We need a backing for the rubber safety edge round the front of a delivery robot's base. Measure from the robot's upright axis and the floor.

- It joins the steel bottom plate: edge radius 270 mm, between 33 and 38 mm high. Two gaps 80 mm wide interrupt that edge, 36 degrees either side of the front. In each a caster wheel swings, out to radius 268 mm.
- The safety edge is self-adhesive, 17 mm high and 17 mm deep. It sits from 34 to 51 mm high, reaches 103 degrees to each side, and its face may stand at radius 290 mm at most.
- Its 3 mm lead passes inward 10 degrees left of the front, 44 mm high, in a 6 mm sleeve grommet.
- The skirt leaves room up to 55 mm.

Driving against a wall presses with up to 290 N. Floors are wet-mopped. 300 a year.

The rubber needs an unbroken backing, including across the two gaps in the plate's edge. One strip of 2 mm mild steel does it: laser-cut flat with its lead hole, rolled to 270 mm inside radius, welded to the plate and powder-coated with it. Two millimetres puts the rubber's face at 289 mm, inside the limit.

The strip is 18 mm high, so the 17 mm rubber sticks over its full height. Starting at 34 mm, it overlaps 4 mm of the plate's edge for the weld. The 6 mm hole sits 10 mm up, which brings the lead in above the plate.

Across a gap, 290 N spread by the rubber gives 290 × 80 / 12 / (18 × 2² / 6) = 161 N/mm², below the 235 N/mm² yield. A hard point blow there could still dent it, and a dent over 2 mm deep would catch the caster wheel.

The part in CadQuery (millimetres):

```python
"""Bumper rail. Its origin is on the robot's upright axis, 34 mm above the floor; +x is forward."""

from math import cos, radians, sin
import cadquery as cq

BUMPER_ANGLE = 104
BUMPER_Z = 34
PLATE_R = 270
SHEET = 2
RAIL_H = 18
RAIL_HOLE = (10, 44, 6)


def polar(radius, angle):
    return radius * cos(radians(angle)), radius * sin(radians(angle))


RAIL_WAY = cq.Plane(
    origin=(*polar(PLATE_R, RAIL_HOLE[0]), RAIL_HOLE[1] - BUMPER_Z),
    xDir=(0, 0, 1),
    normal=(*polar(1, RAIL_HOLE[0]), 0),
)

rail = (
    cq.Workplane("XZ")
    .moveTo(PLATE_R, 0)
    .rect(SHEET, RAIL_H, centered=False)
    .revolve(2 * BUMPER_ANGLE - 2, (0, 0, 0), (0, 1, 0))
    .rotate((0, 0, 0), (0, 0, 1), 1 - BUMPER_ANGLE)
)
bore = cq.Workplane(RAIL_WAY).circle(RAIL_HOLE[2] / 2).extrude(2 * SHEET, both=True)

result = rail.cut(bore)
```
